Design the piece that closes a servo motor's housing at the rear and carries bearing and resolver. Distances run rearward from the housing's end; angles are seen from the rear, from the right, anticlockwise. Housing and connector box (from 27 mm on) have 94 mm H7 bores and a 103 mm square outline. M4 screws pass at (±43, 28.5) and (±28.5, -43). A 6202 bearing (35 mm outside, 8 to 19 mm) must slide; it carries 280 N. A wave washer and a shim, 29 mm inside, fill the space to 21.2 mm. The resolver, 52 mm across, starts at 25 mm and is turned for adjustment. Its three clamps stand at 28 mm, with M3 screws at 31 mm radius and 30, 150 and 270 degrees; an M4 earth screw sits at 36 mm and 330. Winding heads reach 19.8 mm in, from 28 to 42.7 mm radius. Leads pass near 64 and 116 degrees. Splash-proof; 5,000 a year.

Bearing and winding heads share the same length, so a 42 mm hub reaches forward inside the heads. Its 35 mm G6 bore lets the bearing slide, and a shoulder at 21.2 mm backs the shim.

The piece is die-cast in A380, since a solid block would mostly become chips at 5,000 a year. A 3 mm web joins hub and rim. Two windows of 45 degrees let the leads through. The corners are cored from the rear to outer walls of about 3 mm and a 4 mm floor, because solid corners would shrink and turn porous.

Both ends have a 4.5 mm long register with an O-ring groove. The resolver's seat is bored 52 H7 and 3 mm deep, so the resolver stays centred while it is turned. Four pads carry the clamps and the earth terminal. They are faced at 28 mm together with the seat's rim, and their threads go right through, which avoids blind holes.

CAD program (FreeCAD, mm):

```python
"""Rear shield."""

import math

import FreeCAD as App
import Part
from FreeCAD import Vector

FLANGE = 103
FLANGE_T = 8
HALF = FLANGE / 2  # the axis lies this high above the underside
HOUSING_L = 80
SHIELD_L = 27
BODY_CORNER = 12
EDGE_ROUND = 1.5
REAR_SCREW = (43, 28.5)
REAR_SCREWS = [(side * x, y) for x, y in (REAR_SCREW, (REAR_SCREW[1], -REAR_SCREW[0])) for side in (1, -1)]  # uneven, so that shield and box fit one way only
HOUSING_AT = FLANGE_T
SHIELD_AT = HOUSING_AT + HOUSING_L
STOCK, DRAFT_OUT, DRAFT_IN, DRAFT_LOW, CAST_ROUND, STOCK_ROUND = 0.7, 1, 2, 3, 1, 0.6  # machining stock, drafts and root radius
LEAD_IN = 0.5  # chamfer on bores and spigots
CLEARANCE = {3: 3.4, 4: 4.5}  # ISO 273 medium
REAR_REGISTER = 94
REGISTER_L = 4.5
REGISTER_PLAY = 0.03
REGISTER_WALL = 3
CORD_GROOVE_W = 2
CORD_GROOVE_H = 1.15
CORD_AT = 2.25
REAR_BEARING, REAR_BEARING_AT = (15, 35, 11), 96  # 6202, sliding
SLIDE_PLAY = 0.02
WAVE_ID = 29
WAVE_H = 1.7
SHIM_T = 0.5
WAVE_AT = REAR_BEARING_AT + REAR_BEARING[2]
SHIM_AT = WAVE_AT + WAVE_H
REAR_HUB_D, REAR_HUB_AT, REAR_WEB_AT, REAR_WEB_T = 42, 7, 21.5, 3
SEAT_RING_D, SEAT_RING_END, SEAT_SHOULDER_D, SEAT_RELIEF = 58, 28, 44, 1  # the resolver's seat
PAD_W, PAD_END_R, CLAMP_R, EARTH_R = 8, 40, 31, 36
CLAMP_ANGLES = (30, 150, 270)
EARTH_ANGLE = 330
WINDOW_R, WINDOW_ARC, WINDOW_ANGLES, WINDOW_ROUND = (30, 42), 45, (64, 116), 2.5  # ways for the leads
CORNER_FLOOR, CORNER_WALL, CORNER_R, CORNER_TIP = 4, 3, 48.6, 1.5  # cored corners
RESOLVER_D = 52
RESOLVER_AT = 113

ORIGIN = Vector(0, 0, 0)
X, Y, Z = Vector(1, 0, 0), Vector(0, 1, 0), Vector(0, 0, 1)


def slope(degrees):
    return math.tan(math.radians(degrees))


def polar(radius, degrees):
    return radius * math.cos(math.radians(degrees)), radius * math.sin(math.radians(degrees))


def line(start, end):
    return Part.LineSegment(start, end).toShape()


def arc(start, middle, end):
    return Part.Arc(start, middle, end).toShape()


def bend(start, centre, end):
    """The shorter arc about centre."""
    way = (start - centre) + (end - centre)
    way.normalize()
    return arc(start, centre + way * (start - centre).Length, end)


def rounded(corners, up=Y):
    """A closed wire through corners (x, y) or (x, y, radius)."""
    points = [X * c[0] + up * c[1] for c in corners]
    stops = []
    for i, corner in enumerate(corners):
        point = points[i]
        if len(corner) < 3:
            stops.append((point, None, point))
            continue
        radius = corner[2]
        back = (points[i - 1] - point).normalize()
        ahead = (points[(i + 1) % len(points)] - point).normalize()
        half = back.getAngle(ahead) / 2
        reach = radius / math.tan(half)
        centre = point + (back + ahead).normalize() * (radius / math.sin(half))
        stops.append((point + back * reach, centre, point + ahead * reach))
    edges = []
    for i, (start, centre, end) in enumerate(stops):
        edges.append(line(stops[i - 1][2], start))
        if centre is not None:
            edges.append(bend(start, centre, end))
    return Part.Wire(edges)


def turned(corners):
    """A solid of revolution from half a section through the axis, with corners (r, z) or (r, z, radius)."""
    return Part.Face(rounded(corners, Z)).revolve(ORIGIN, Z, 360)


def inside(contour):
    """All that lies between a bored contour and the axis."""
    return turned([(0, contour[0][1]), *contour, (0, contour[-1][1])])


def outside(contour):
    """All that lies round a turned contour."""
    return turned([(FLANGE, contour[0][1]), *contour, (FLANGE, contour[-1][1])])


def octagon(corner, inset=0, radius=EDGE_ROUND):
    """The corners of the body's square outline, drawn in by inset."""
    a = HALF - inset
    b = HALF - corner - inset * slope(22.5)
    return [(x, y, radius) for x, y in ((a, b), (b, a), (-b, a), (-a, b), (-a, -b), (-b, -a), (b, -a), (a, -b))]


def register_contour(diameter, shoulder, way):
    """A spigot with its O-ring groove, from the shoulder to the end; it points along way."""
    r = (diameter - REGISTER_PLAY) / 2
    near, far = CORD_AT - CORD_GROOVE_W / 2, CORD_AT + CORD_GROOVE_W / 2
    steps = [(r, 0), (r, near), (r - CORD_GROOVE_H, near), (r - CORD_GROOVE_H, far), (r, far), (r, REGISTER_L - LEAD_IN), (r - LEAD_IN, REGISTER_L)]
    return [(x, shoulder + way * z) for x, z in steps]


SHIM_SHOULDER = SHIM_AT + SHIM_T - SHIELD_AT
SEAT_SHOULDER = RESOLVER_AT - SHIELD_AT
SLIDE_R = (REAR_BEARING[1] + SLIDE_PLAY) / 2
SLIDE_CONTOUR = [(SLIDE_R + LEAD_IN, REAR_HUB_AT), (SLIDE_R, REAR_HUB_AT + LEAD_IN), (SLIDE_R, SHIM_SHOULDER), (WAVE_ID / 2, SHIM_SHOULDER), (WAVE_ID / 2, SEAT_SHOULDER)]
SEAT_CONTOUR = [(RESOLVER_D / 2 + LEAD_IN, SEAT_RING_END), (RESOLVER_D / 2, SEAT_RING_END - LEAD_IN), (RESOLVER_D / 2, SEAT_SHOULDER),
                (SEAT_SHOULDER_D / 2, SEAT_SHOULDER), (SEAT_SHOULDER_D / 2, SEAT_SHOULDER - SEAT_RELIEF)]
CLAMP_SPOTS = [polar(CLAMP_R, a) for a in CLAMP_ANGLES]
EARTH_SPOT = polar(EARTH_R, EARTH_ANGLE)


def corner_pocket(z):
    """One of the rear shield's cored corners, at that depth from its front face; a rear screw passes through it."""
    lean = (SHIELD_L + STOCK - z) * slope(DRAFT_IN)
    ring, tip = CORNER_R + lean, CORNER_TIP - 0.75 * lean
    a, b = octagon(BODY_CORNER, CORNER_WALL + lean / 2)[0][:2]
    # centres of the roundings: x, y in the tips and x, v at the outer corners
    x = a - tip
    y = math.sqrt((ring + tip) ** 2 - x ** 2)
    v = b - tip * slope(22.5)
    d = tip * math.sqrt(0.5)
    touch = ring / (ring + tip)
    low, high = Vector(x * touch, y * touch, z), Vector(y * touch, x * touch, z)
    return Part.Wire([
        bend(low, Vector(x, y, z), Vector(a, y, z)),
        line(Vector(a, y, z), Vector(a, v, z)),
        bend(Vector(a, v, z), Vector(x, v, z), Vector(x + d, v + d, z)),
        line(Vector(x + d, v + d, z), Vector(v + d, x + d, z)),
        bend(Vector(v + d, x + d, z), Vector(v, x, z), Vector(v, a, z)),
        line(Vector(v, a, z), Vector(y, a, z)),
        bend(Vector(y, a, z), Vector(y, x, z), high),
        arc(high, Vector(*polar(ring, 45), z), low),
    ])


def lead_window(z):
    """A piece of a ring with rounded corners, even about X."""
    lean = (z - REAR_WEB_AT) * slope(DRAFT_LOW)
    inner, outer, half = WINDOW_R[0] - lean, WINDOW_R[1] + lean, (WINDOW_ARC + 4 * lean) / 2
    r_in, r_out = inner + WINDOW_ROUND, outer - WINDOW_ROUND  # centres of the roundings
    a_in = half - math.degrees(math.asin(WINDOW_ROUND / r_in))
    a_out = half - math.degrees(math.asin(WINDOW_ROUND / r_out))
    side_in = math.sqrt(r_in ** 2 - WINDOW_ROUND ** 2)
    side_out = math.sqrt(r_out ** 2 - WINDOW_ROUND ** 2)

    def at(radius, degrees):
        return Vector(*polar(radius, degrees), z)

    return Part.Wire([
        arc(at(outer, -a_out), at(outer, 0), at(outer, a_out)),
        bend(at(outer, a_out), at(r_out, a_out), at(side_out, half)),
        line(at(side_out, half), at(side_in, half)),
        bend(at(side_in, half), at(r_in, a_in), at(inner, a_in)),
        arc(at(inner, a_in), at(inner, 0), at(inner, -a_in)),
        bend(at(inner, -a_in), at(r_in, -a_in), at(side_in, -half)),
        line(at(side_in, -half), at(side_out, -half)),
        bend(at(side_out, -half), at(r_out, -a_out), at(outer, -a_out)),
    ])


def screw_pad(foot, top):
    """It runs along X from the resolver's seat, with a radius round its foot."""
    start = RESOLVER_D / 2
    middle = (start + PAD_END_R) / 2

    def outline(z):
        lean = (top - z) * slope(DRAFT_LOW)
        x1, x2, y, r = start - lean, PAD_END_R + lean, PAD_W / 2 + lean, 2 + lean
        return rounded([(x1, -y, r), (x2, -y, r), (x2, y, r), (x1, y, r)]).translated(Vector(0, 0, z))

    pad = Part.makeLoft([outline(foot), outline(top)], True)
    length, width = PAD_END_R - start + 3, PAD_W + 3
    base = Part.makeBox(length, width, 1, Vector(middle - length / 2, -width / 2, foot - 1))
    pad = pad.fuse(base).removeSplitter()
    root = [e for e in pad.Edges
            if abs(e.CenterOfMass.z - foot) < 1e-4
            and abs(e.CenterOfMass.x - middle) < length / 2 - 0.5
            and abs(e.CenterOfMass.y) < width / 2 - 0.5]
    return pad.makeFillet(STOCK_ROUND, root)


def rear_shield_casting():
    """Parted at its front face."""
    front, back, web = -REGISTER_L - STOCK, SHIELD_L + REGISTER_L + STOCK, REAR_WEB_AT + REAR_WEB_T
    register, wall, hub, top = REAR_REGISTER / 2 + STOCK, REAR_REGISTER / 2 - REGISTER_WALL, REAR_HUB_AT - STOCK, SEAT_RING_END + STOCK
    core = Part.makeLoft([corner_pocket(CORNER_FLOOR), corner_pocket(SHIELD_L + STOCK)], True)
    core = core.makeFillet(STOCK_ROUND, [e for e in core.Edges if abs(e.CenterOfMass.z - CORNER_FLOOR) < 1e-4])

    lean = (SHIELD_L + 2 * STOCK) * slope(DRAFT_OUT)
    casting = Part.makeLoft([rounded(octagon(BODY_CORNER)).translated(Vector(0, 0, -STOCK)),
                             rounded(octagon(BODY_CORNER, lean, EDGE_ROUND - lean)).translated(Vector(0, 0, SHIELD_L + STOCK))], True, True)
    casting = casting.fuse(inside([(register, front), (register + 0.1, -STOCK, STOCK_ROUND), (register + 2, -STOCK), (register + 2, SHIELD_L + STOCK),
                                   (register + 0.1, SHIELD_L + STOCK, STOCK_ROUND), (register, back)])).removeSplitter()
    # room for the winding head round the bearing hub, and the tray round the resolver's seat
    casting = casting.cut(turned([(0, front), (wall, front), (wall - (REAR_WEB_AT - front) * slope(DRAFT_IN), REAR_WEB_AT, CAST_ROUND),
                                  (REAR_HUB_D / 2 + (REAR_WEB_AT - hub) * slope(DRAFT_LOW), REAR_WEB_AT, CAST_ROUND), (REAR_HUB_D / 2, hub), (0, hub)]))
    casting = casting.cut(turned([(0, back), (wall, back), (wall - (back - web) * slope(DRAFT_LOW), web, CAST_ROUND),
                                  (SEAT_RING_D / 2 - 0.2, web, CAST_ROUND), (SEAT_RING_D / 2 - LEAD_IN, top), (0, top)]))
    # pads for the clamps and the earth screw
    pad = screw_pad(web, top)
    casting = casting.multiFuse([pad.rotated(ORIGIN, Z, a) for a in (*CLAMP_ANGLES, EARTH_ANGLE)]).removeSplitter()
    # the cored bore
    casting = casting.cut(inside([(SLIDE_R - LEAD_IN, hub), (SLIDE_R - 1.2, SHIM_SHOULDER - STOCK, STOCK_ROUND), (WAVE_ID / 2 - STOCK, SHIM_SHOULDER - STOCK),
                                  (WAVE_ID / 2 - LEAD_IN, SEAT_SHOULDER - LEAD_IN), (SEAT_SHOULDER_D / 2 - 2, SEAT_SHOULDER - LEAD_IN, STOCK_ROUND),
                                  (SEAT_SHOULDER_D / 2 - 1, SEAT_SHOULDER + LEAD_IN), (RESOLVER_D / 2 - STOCK - 0.2, SEAT_SHOULDER + LEAD_IN, STOCK_ROUND),
                                  (RESOLVER_D / 2 - STOCK, top)]))
    window = Part.makeLoft([lead_window(z) for z in (REAR_WEB_AT - 2, web + 2)], True)
    for angle in WINDOW_ANGLES:
        casting = casting.cut(window.rotated(ORIGIN, Z, angle))
    twin = core.mirror(ORIGIN, X)
    for pocket in (core, twin, core.mirror(ORIGIN, Y), twin.mirror(ORIGIN, Y)):
        casting = casting.cut(pocket)
    return casting.removeSplitter()


def hole(spot, diameter):
    """Through the whole shield."""
    return Part.makeCylinder(diameter / 2, SHIELD_L + 2 * REGISTER_L + 2, Vector(*spot, -REGISTER_L - 1))


shield = rear_shield_casting()
# from the front: register, hub, sliding bearing seat
shield = shield.cut(outside([*register_contour(REAR_REGISTER, 0, -1), (0, -REGISTER_L), (0, -REGISTER_L - 1)]))
shield = shield.cut(inside([(REAR_HUB_D / 2 + 1, 0), (REAR_HUB_D / 2 + 1, REAR_HUB_AT), *SLIDE_CONTOUR]))
# from the rear: register, pads, resolver seat
end = SHIELD_L + REGISTER_L
shield = shield.cut(outside([*register_contour(REAR_REGISTER, SHIELD_L, 1), (0, end), (0, end + 1)]))
shield = shield.cut(inside([(PAD_END_R + 2, end), (PAD_END_R + 2, SEAT_RING_END), *SEAT_CONTOUR]))
for spot in REAR_SCREWS:
    shield = shield.cut(hole(spot, CLEARANCE[4]))
for spot in CLAMP_SPOTS:
    shield = shield.cut(hole(spot, 3))  # M3, through
shield = shield.cut(hole(EARTH_SPOT, 4))  # M4, through

result = shield.removeSplitter()
Part.show(result)
```
